- Tail piece of a quadcopter; it holds two video antennas and one receiver antenna.
- Datum: top of the lower deck, x forward from the aircraft's middle.
- It drops over two standoffs, 3.5 mm in diameter and 20 mm high, at (-63.5, ±8). The lower deck ends at x = -74.5. The upper deck lies on the standoffs and ends at x = -70.6.
- Video antennas: a cap 14 mm in diameter and 16 mm long on a soft stalk 3.5 mm thick. The caps belong above the upper deck, their centres at least 30 mm apart.
- Receiver antenna: a 1.6 mm wire, 54 mm long, with a moulded tee 14.5 mm wide and 2.8 mm thick at its middle. It lies across the aircraft on the deck.
- All three leads run forward to the boards.
- Room: from x = -60 back to -115, and 69 mm high, antennas included.
- Caps hit the ground in a tumble.
- 150 a year.

The stems start 14.4 mm apart, so upright caps would almost touch. Each stem therefore rises at 62° and splays 39.5° out from straight back, which puts the cap centres about 37 mm apart.

A stem is 6.6 mm thick round a 3.8 mm bore, and flares to 7.6 mm at the root, where a blow bends it most. Two rings inside narrow to 2.9 mm and bite 0.3 mm into the soft stalk, so no glue is needed. A cup at the top holds the lower 10 mm of the cap. The stems' roots stand at x = -73, which leaves a gap of 0.3 mm between the flare and the upper deck's rounded rear corners, near (-70.2, ±6.1). With the roots 0.5 mm further forward, the flare would run 0.1 mm into those corners, and only the mount's play on the standoffs would make room for it.

The block between the standoffs is hollow, open below and in front, so the leads can turn forward. The receiver antenna pushes up into a groove 0.08 mm narrower than its wire, and the deck shuts it in.

Slanted bores, cups and a hollow block would need a complicated mould. Powder printing in PA12 makes them in one piece, and the loose powder leaves through both ends of each bore.

The part in CadQuery (millimetres):

```python
"""Antenna mount. z = 0 is the ground under the aircraft's feet; the top of the lower deck is at z = 10.5 (FLOOR_Z)."""

import cadquery as cq
from math import cos, radians, sin

PLATE_T = 2
ARM_T = 3.2
ARM_Z, POST_H = 5.3, 20
DECK_Z = ARM_Z + ARM_T
FLOOR_Z = DECK_Z + PLATE_T
LEAD_IN = 0.4
TAIL_X, TAIL_Y, SLIM_D = -63.5, 8, 3.5  # the two standoffs at the tail
WALL = 1.2
PRINT_PLAY = 0.15
ANTENNA_ROOT, ANTENNA_RISE, ANTENNA_SPREAD = (-73, 7.2, 27.5), 62, 39.5  # the flared stems pass the upper deck's rear corners with a gap of 0.3
STEM_D, STEM_L, STEM_SUNK, CUP_D, CUP_L = 6.6, 28, 6, 17.3, 12.5
STEM_ROOT_D, STEM_FLARE = 7.6, 9
CAP_D = 14
STALK_D, CUP_FLOOR = 3.5, 2.5
GRIP_RINGS, GRIP_D = (14, 24), 2.9  # two rings in each stem bite 0.3 into the stalk's soft sleeve
MOUNT_BLOCK, MOUNT_TOP = [(-75.5, 7.5, 2.5), (-66, 9.5, 2), (-62, 9.5, 0)], 27
MOUNT_BASE, MOUNT_BASE_H = [(-74.5, 10.5, 1), (-63.5, 10.5, 0)], 4.5
MOUNT_ROOM = (-70.5, 9.2, 13)  # where the leads turn forward: back wall, width, height
DIPOLE_SPAN, DIPOLE_D, TEE_W, TEE_T, TEE_BAR, TEE_STEM = 54, 1.6, 14.5, 2.8, 3.6, 6.5
TEE_BACK, REAR_GRIP = -1, 0.08  # the tee's back, from the wire's axis; the rear wire is a push fit in its groove
REAR_DIPOLE_X = -71


def rounded(points):
    """A polygon of (x, y, corner radius)."""
    corners = [p[:2] for p in points]
    shape = cq.Sketch().polygon(corners + corners[:1])
    for x, y, radius in points:
        if radius:
            shape = shape.vertices(cq.selectors.NearestToPointSelector((x, y, 0))).fillet(radius).reset()
    return shape


def both_sides(half):
    """An outline that is symmetric about the x axis, from its left half."""
    return rounded(half + [(x, -y, r) for x, y, r in reversed(half) if y])


SLIM_POSTS = [(TAIL_X, TAIL_Y), (TAIL_X, -TAIL_Y)]


def grown(shape, by):
    return cq.Sketch().face(shape.wires().val().offset2D(by)[0])


def post_bore(d, length):
    """For a standoff of that diameter, along z from 0, with a lead-in at both ends."""
    r = d / 2 + PRINT_PLAY
    return turned([(0, 0, 0), (r + LEAD_IN, 0, 0), (r, LEAD_IN, 0), (r, length - LEAD_IN, 0), (r + LEAD_IN, length, 0), (0, length, 0)])


def antenna_plane(left):
    """Origin at the root of a stem, z along it."""
    rise, spread = radians(ANTENNA_RISE), radians(ANTENNA_SPREAD)
    x, y, z = ANTENNA_ROOT
    return cq.Plane(
        origin=(x, left * y, z),
        xDir=(sin(spread), left * cos(spread), 0),
        normal=(-cos(rise) * cos(spread), left * cos(rise) * sin(spread), sin(rise)),
    )


def turned(profile):
    """A solid of revolution about z, from (radius, z, corner radius)."""
    return cq.Workplane("XZ").placeSketch(rounded(profile)).revolve(360, (0, 0, 0), (0, 1, 0)).val()


def tee_outline():
    """The moulded centre of a dipole; its lead leaves along x."""
    return both_sides([(TEE_BACK, TEE_W / 2, 0.5), (TEE_BACK + TEE_BAR, TEE_W / 2, 0.8), (TEE_BACK + TEE_BAR, 2.2, 1.5), (TEE_STEM, 1.5, 0.6)])


rim, seat, way = STEM_L + CUP_L, CAP_D / 2 + PRINT_PLAY, STALK_D / 2 + PRINT_PLAY
rings = [point for z in GRIP_RINGS for point in ((way, z - 0.5, 0), (GRIP_D / 2, z, 0), (GRIP_D / 2, z + 0.5, 0), (way, z + 2, 0))]
stem = turned([(0, -STEM_SUNK, 0), (STEM_D / 2, -STEM_SUNK, 0), (STEM_ROOT_D / 2, 0, 0), (STEM_D / 2, STEM_FLARE, 0), (STEM_D / 2, STEM_L - 0.6, 0),
               (CUP_D / 2, STEM_L + 1.6, 3.5), (CUP_D / 2, rim, 0.6), (0, rim, 0)])
bore = turned([(0, -2 * STEM_SUNK, 0), (way, -2 * STEM_SUNK, 0), *rings, (way, STEM_L + CUP_FLOOR, 0), (seat, STEM_L + CUP_FLOOR, 1.5),
               (seat, rim - 0.4, 0), (seat + 0.4, rim, 0), (0, rim, 0)])
stems = [antenna_plane(left).location for left in (1, -1)]

mount = (
    cq.Workplane("XY", origin=(0, 0, FLOOR_Z))
    .placeSketch(both_sides(MOUNT_BLOCK))
    .extrude(MOUNT_TOP - FLOOR_Z)
    .faces(">Z")
    .edges("<X")
    .fillet(1.5)
)
base = cq.Workplane("XY", origin=(0, 0, FLOOR_Z)).placeSketch(both_sides(MOUNT_BASE)).extrude(MOUNT_BASE_H)
mount = mount.union(base)
for x, y in SLIM_POSTS:
    post = cq.Workplane("XY", origin=(x, y, FLOOR_Z)).circle(SLIM_D / 2 + PRINT_PLAY + WALL).extrude(POST_H)
    mount = mount.union(post)
for place in stems:
    mount = mount.union(stem.moved(place))
for place in stems:
    mount = mount.cut(bore.moved(place))
for x, y in SLIM_POSTS:
    mount = mount.cut(post_bore(SLIM_D, POST_H).moved(cq.Location((x, y, FLOOR_Z))))

back, width, height = MOUNT_ROOM
room = cq.Workplane("XY", origin=(back, 0, FLOOR_Z)).box(-back, width, height, centered=(False, True, False))
mount = mount.cut(room)

# the rear dipole is pushed in from below, and the bottom plate shuts it in
tee = cq.Workplane("XY", origin=(REAR_DIPOLE_X, 0, FLOOR_Z)).placeSketch(grown(tee_outline(), PRINT_PLAY)).extrude(TEE_T)
half, roof = (DIPOLE_D - REAR_GRIP) / 2, (TEE_T + DIPOLE_D) / 2 + PRINT_PLAY
groove = (
    cq.Workplane("XZ", origin=(REAR_DIPOLE_X, 0, FLOOR_Z))
    .polyline([(half + LEAD_IN, 0), (half, LEAD_IN), (half, roof), (-half, roof), (-half, LEAD_IN), (-half - LEAD_IN, 0)])
    .close()
    .extrude(DIPOLE_SPAN / 2, both=True)
)
mount = mount.cut(tee).cut(groove)

result = mount
```
